A 1.29 kg battery lies on a thin plywood tray in a drone's nose. At a parachute landing it is stopped at about 78 g, by pads under the belly. Two supports, at 31 mm to each side of the centreline, must carry that push from belly to tray.

Stations are from the nose, heights from the chord plane, in mm.
- Tray: underside at -25, 2 thick, with slots 16.2 long and 10.2 wide at stations 80, 160 and 238.
- Belly, inside: about -33, -40, -43, -45 and -45 at stations 72, 120, 160, 200 and 254.
- Two straps, 20 wide and 1.2 thick, pass under the tray at stations 115 and 205.
- The battery, from station 78 to 251 and flat underneath to 34 on each side, stands on four pieces of hook and loop tape, 20 wide, 45 long and 2 thick, centred 22 to each side at stations 115 and 205.
- The belly is thin sheet and must not be loaded at points.
- 120 a year.

At 78 g the battery pushes with 1.29 x 78 x 9.81 = 990 N, or about 500 N on each support. The belly needs a long, even bed, so each bearer is one strip of rigid foam, 10 mm thick, that follows the belly from station 72 to 254. Its underside is square, though, and across the 10 mm the belly rises outward by 0.7 to 1 mm, so a dry strip would touch only along its outer edge. The whole underside is therefore bedded in thick two-part polyurethane glue, which fills the wedge, up to about 1 mm, and stays elastic. A bead 4 mm thick has a section of 12.6 mm², and the wedge needs 6 mm² at most, so glue squeezes out along both sides as the strip is set down. It must set fully before the first landing.

Between the tabs and strap notches, 90 mm of its top bears on the tray. 500 N over 90 x 10 mm is 0.55 MPa, and the foam stands 1.4 MPa. But that needs an even push, and the battery's tapes straddle the strap notches: they cover only about 46 x 6 mm of each bearer's top. Straight down, that is 1.8 MPa, too much for the foam, and a 2 mm tray can't be counted on to spread it. So the tape must run the battery's whole length on each side, 10 mm wide and centred on the bearer, 31 mm from the centreline, so that none of it pushes on the tray beside the foam. The battery's flat underside then presses on 8 mm of the bearer's width and 87 mm of its bearing length, for about 0.7 MPa. The model below has only the bearer and still lacks this tape.

Three tabs, 16 mm long, enter the tray's slots and place the strip before it is bonded. They end just below the tray's top, so the battery never rests on them. Two notches, 22 mm wide and 2.4 mm deep, let the straps through. An oscillating knife cuts the whole profile from sheet. A laser must not: foam of this strength is often PVC, which gives off poisonous hydrogen chloride when it burns.

The part in CadQuery (millimetres):

```python
"""Battery bearer. Beds the battery tray on the belly, for the landing. x is the station."""

import math
import cadquery as cq

ROOT, TIP, TAIL = 179, 861, 749  # wing seam, winglet seam, end of the tail cone
TAIL_R = 24.6  # inside the tail cone
LEADING = [(0, 1), (35, 9), (58, 27), (81, 68), (105, 127), (128, 173), (151, 201), (ROOT, 221), (215, 240.5), (260, 264.5), (TIP, 585)]  # offset, station
TRAILING = [(0, 704), (20, 696), (38, 679), (57, 661), (88, 639), (130, 622), (ROOT, 616), (256, 619), (348, 630), (415, 644), (480, 662), (560, 684.5), (TIP, 771)]
CROWN = [(0, 61), (40, 59), (71, 53), (105, 43), (140, 34), (ROOT, 28), (260, 23), (415, 18.5), (600, 15.3), (TIP, 11.3)]  # offset, greatest height
KEEL = [(0, 46), (40, 44.5), (71, 39), (105, 30), (140, 23), (ROOT, 18.5), (260, 14.5), (415, 11.3), (600, 9.2), (TIP, 6.8)]  # offset, greatest depth
SPINE = [(250, 10, 60), (350, 30, 70), (440, 37, 74), (520, 36, 73), (600, 31, 66), (640, 27.8, 59), (661, 26.4, 50), (682, 25.3, 37.5), (703, 24.7, 27.6),
         (718, TAIL_R, 24.9), (730, TAIL_R, TAIL_R), (TAIL, TAIL_R, TAIL_R), (800, TAIL_R, TAIL_R)]  # station, height and half width of the ridge that becomes the tail cone
SCOOP_FROM, SCOOP_CREST, SCOOP_TO, SCOOP_HIGH, SCOOP_HALF = 616, 644, 722, 4, 22  # hood of the cooling intake
CHORD_SHARES = (0, 0.0125, 0.05, 0.1, 0.2, 0.3, 0.4, 0.5, 0.6, 0.7, 0.8, 0.9, 1)
BODY_FOIL = (0, 0.28, 0.54, 0.73, 0.93, 1, 0.99, 0.93, 0.83, 0.68, 0.49, 0.26, 0), (0, 0.28, 0.54, 0.73, 0.93, 1, 1, 0.98, 0.93, 0.83, 0.64, 0.36, 0)
ROOT_FOIL = (0, 0.25, 0.52, 0.72, 0.94, 1, 0.95, 0.82, 0.65, 0.47, 0.31, 0.155, 0), (0, 0.3, 0.57, 0.75, 0.93, 1, 0.99, 0.92, 0.78, 0.6, 0.4, 0.2, 0)
REFLEX_FOIL = (0, 0.24, 0.49, 0.68, 0.87, 0.9, 0.8, 0.6, 0.38, 0.215, 0.13, 0.063, 0), (0, 0.31, 0.58, 0.77, 0.98, 1.1, 1.19, 1.22, 1.17, 1.02, 0.76, 0.41, 0)
REFLEX_FROM, REFLEX_TO = 190, 400  # the reflex grows between these offsets; it trims the aircraft at 18 m/s with the elevons within 2 degrees of neutral
EDGE_ROUND = 0.5  # half thickness inside the trailing edge
BOND = 0.1  # glue line
RIM = 0.075  # half the glue line between an upper and a lower skin
SHEET = 2
FIT = 0.2
FLOOR_Z = -24
TAB_L = 16
BEARER_X, BEARER_T, BEARER_TABS = 31, 10, (80, 160, 238)  # rigid foam (1.4 MPa) between the battery tray and the belly
STRAP_S, STRAP_W, STRAP_T = (115, 205), 20, 1.2
UP, DOWN = 1, -1


def fair(table):
    """The natural cubic spline through (u, value) rows, straight beyond its ends."""
    u, v = zip(*table)
    n = len(u) - 1
    h = [b - a for a, b in zip(u, u[1:])]
    slope = [(b - a) / step for a, b, step in zip(v, v[1:], h)]
    pivot, rest, bend = [1.0] * n, [0.0] * n, [0.0] * (n + 1)
    for i in range(1, n):
        share = h[i - 1] / pivot[i - 1] if i > 1 else 0
        pivot[i] = 2 * (h[i - 1] + h[i]) - share * h[i - 1]
        rest[i] = 6 * (slope[i] - slope[i - 1]) - share * rest[i - 1]
    for i in range(n - 1, 0, -1):
        bend[i] = (rest[i] - h[i] * bend[i + 1]) / pivot[i]

    def at(t):
        i = min(max(sum(knot <= t for knot in u) - 1, 0), n - 1)
        d = min(max(t - u[i], 0), h[i])
        start = slope[i] - h[i] * (2 * bend[i] + bend[i + 1]) / 6
        jerk = (bend[i + 1] - bend[i]) / h[i]
        return v[i] + d * (start + d * (bend[i] / 2 + d * jerk / 6)) + (t - u[i] - d) * (start + d * (bend[i] + d * jerk / 2))

    return at


def both_sides(table):
    return fair([(-x, v) for x, v in table[:0:-1]] + table)


def columns(table):
    return [fair([(row[0], row[k]) for row in table]) for k in range(1, len(table[0]))]


def foil(shares):
    return fair([(math.sqrt(c), h) for c, h in zip(CHORD_SHARES, shares)])


def ease(t):
    return math.sin(math.pi / 2 * min(max(t, 0), 1)) ** 2


def crowded(a, b, count):
    """Steps that close up at both ends, where a section turns fastest."""
    return [a + (b - a) * ease(k / count) for k in range(count + 1)]


leading = both_sides(LEADING)
trailing = both_sides(TRAILING)
greatest = {UP: both_sides(CROWN), DOWN: both_sides(KEEL)}
body_foil, root_foil, reflex_foil = ({UP: foil(upper), DOWN: foil(lower)} for upper, lower in (BODY_FOIL, ROOT_FOIL, REFLEX_FOIL))
spine_height, spine_width = columns(SPINE)


def height(x, s, face):
    """How far the forming tool of the upper or lower skin stands from its parting plane."""
    front, back = leading(x), trailing(x)
    wing = spine = 0
    if front < s < back:
        share, full = (s - front) / (back - front), 1 - ease(abs(x) / (ROOT + 40))
        reflex = ease((abs(x) - REFLEX_FROM) / (REFLEX_TO - REFLEX_FROM))
        shape = sum(part * section[face](math.sqrt(share)) for part, section in ((full, body_foil), (1 - full - reflex, root_foil), (reflex, reflex_foil)))
        wing = greatest[face](x) * shape + EDGE_ROUND * share * math.sqrt(math.tanh((back - s) / 2))
    high, wide = spine_height(s), spine_width(s)
    if high > 1 and abs(x) < wide:
        oval = math.sqrt(1 - (x / wide) ** 2)
        spine = high * (0.95 * oval ** ((wide / high) ** 1.7) + 0.05 * oval)
    scoop = ease((s - SCOOP_FROM) / (SCOOP_CREST - SCOOP_FROM)) * ease((SCOOP_TO - s) / (SCOOP_TO - SCOOP_CREST)) * ease(1 - abs(x) / SCOOP_HALF)
    return (wing ** 5 + spine ** 5) ** 0.2 + SCOOP_HIGH * scoop * (face == UP)


def normal(x, s, face):
    step = 1e-5
    across = height(x + step, s, face) - height(x - step, s, face)
    along = height(x, s + step, face) - height(x, s - step, face)
    return cq.Vector(-across, along, face * 2 * step).normalized()


def skin_z(x, s, face, grow=0):
    """The height of the inside of a skin, or of a layer that lies further out by grow."""
    return face * (height(x, s, face) + RIM + grow / abs(normal(x, s, face).z))


def room(start, way, u, thickness, face):
    """How far a plate that stands along a line may reach toward a skin."""
    places = [(start[0] + way[0] * u + way[1] * t, start[1] + way[1] * u - way[0] * t) for t in (-thickness / 2, thickness / 2)]
    return face * min(face * skin_z(x, s, face, -BOND) for x, s in places)


under = FLOOR_Z - SHEET / 2 - BOND
first, last = BEARER_TABS[0] - TAB_L / 2, BEARER_TABS[-1] + TAB_L
bottom = [(u, room((BEARER_X, 0), (0, 1), u, BEARER_T, DOWN)) for u in crowded(first, last, 24)]

straps = (
    cq.Workplane("XY")
    .pushPoints([(s, under) for s in STRAP_S])
    .rect(STRAP_W + 2 + FIT, 4 * STRAP_T)
    .extrude(BEARER_T / 2)
)
tabs = (
    cq.Workplane("XY")
    .pushPoints([(s, under) for s in BEARER_TABS])
    .rect(TAB_L, 2 * SHEET)
    .extrude(BEARER_T / 2)
)
bearer = (
    cq.Workplane("XY")
    .moveTo(first, under)
    .lineTo(*bottom[0])
    .spline(bottom[1:], includeCurrent=True)  # square underneath; glue fills the wedge over the belly
    .lineTo(last, under)
    .close()
    .extrude(BEARER_T / 2)
    .cut(straps)
    .union(tabs)
    .mirror("XY", union=True)
)

result = bearer
```
